Please design the cross member that lets a fork truck pick up our tracked carrier from either side, and that also ties the tracks to the hull. The carrier weighs 1,300 kg and has two of these, so 200 a year. Forks are 150 × 50 mm. Measured from the carrier's middle plane, each way: the hull's side plate is 8 mm thick with its outer face at 400 mm; the track beam's two plates lie at 480 to 488 and 532 to 540 mm, and the track's middle at 510 mm; the skirt's inner face is at 687 mm. The hull's and the beam's plates are mild steel, are cut to suit your section, and are welded to it. On the rear member two lifting posts, 44 mm across, stand on top at 370 mm. On rough ground two diagonal ends may carry everything, 6.4 kN each. It gets wet and muddy.

One hollow section can be both fork pocket and axle beam, so I use standard 180 × 80 × 5 mm tube in S235. Inside it is 170 × 70 mm, which leaves the fork 10 mm on each side and 20 mm in height. A 160 mm section with the same wall would be 150 mm inside, with no play at all.

Strength is no issue. At the hull's face 6.4 kN acts on a lever of 110 mm, which is 704 N m. The section modulus is about 70,000 mm³, so the stress is about 10 MPa.

The tube is sawn to 1,368 mm and needs nothing else. Its ends stop 3 mm inside the skirts, so the fork meets thick tube at once and not the hull's plates. Everything that joins it is welded to its outside, and no hole weakens it.

CAD program (build123d, mm):

```python
"""Fork tube."""

import math
from collections import namedtuple
from build123d import *

Ring = namedtuple("Ring", "u v r")  # a circle that an outline runs round; r is negative where the outline is hollow
CUT = Mode.SUBTRACT
AXES = {"x": Vector(1, 0, 0), "y": Vector(0, 1, 0), "z": Vector(0, 0, 1)}


def across(axis, at):
    """The plane square to an axis. Its coordinates are y, z across x; x, z across y; x, y across z."""
    return {"x": Plane.YZ.offset(at), "y": Plane.XZ.offset(-at), "z": Plane.XY.offset(at)}[axis]


def both(size, centre=0):
    return centre - size, centre + size


def rect(u, v, r=0):
    (u0, u1), (v0, v1) = sorted(u), sorted(v)
    return [(u0, v0, r), (u1, v0, r), (u1, v1, r), (u0, v1, r)]


def tangents(marks):
    """The straight runs of a closed outline that goes anticlockwise past corners and round Rings."""
    runs = []
    for a, b in zip(marks, marks[1:] + marks[:1]):
        ra, rb = (m.r if isinstance(m, Ring) else 0 for m in (a, b))
        span = Vector(b[0] - a[0], b[1] - a[1])
        heading = math.atan2(span.Y, span.X) + math.asin((ra - rb) / span.length)
        out = Vector(math.sin(heading), -math.cos(heading))
        runs.append([Vector(*a[:2]) + out * ra, Vector(*b[:2]) + out * rb])
    return runs


def outline(marks):
    """A face inside corners (u, v), rounded corners (u, v, r) and Rings."""
    runs, edges = tangents(marks), []
    ways = [(b - a).normalized() for a, b in runs]
    for k, mark in enumerate(marks):
        if not isinstance(mark, Ring) and len(mark) > 2 and mark[2]:
            back = mark[2] * math.tan(math.radians(ways[k - 1].get_angle(ways[k])) / 2)
            runs[k - 1][1] -= ways[k - 1] * back
            runs[k][0] += ways[k] * back
    for k, (start, end) in enumerate(runs):
        if (start - runs[k - 1][1]).length > 1e-6:
            edges.append(Edge.make_tangent_arc(runs[k - 1][1], ways[k - 1], start))
        if (end - start).length > 1e-6:
            edges.append(Edge.make_line(start, end))
    return Face(Wire(edges))


def prism(axis, a, b, *outlines, mode=Mode.ADD):
    """Sketches the outlines across the axis at a and extrudes them to b."""
    with BuildSketch(across(axis, a)) as sketch:
        add([outline(marks) for marks in outlines])
    extrude(sketch.sketch, amount=abs(b - a), dir=AXES[axis] * math.copysign(1, b - a), mode=mode)


FORK_TUBE = (180, 80, 5)
FORK_L = 1368


def box_tube(axis, a, b, u, v, wall):
    """EN 10219 hollow section."""
    prism(axis, a, b, rect(both(u / 2), both(v / 2), 2 * wall))
    prism(axis, a, b, rect(both(u / 2 - wall), both(v / 2 - wall), wall), mode=CUT)


with BuildPart() as tube:
    box_tube("y", *both(FORK_L / 2), *FORK_TUBE)

result = tube.part
```
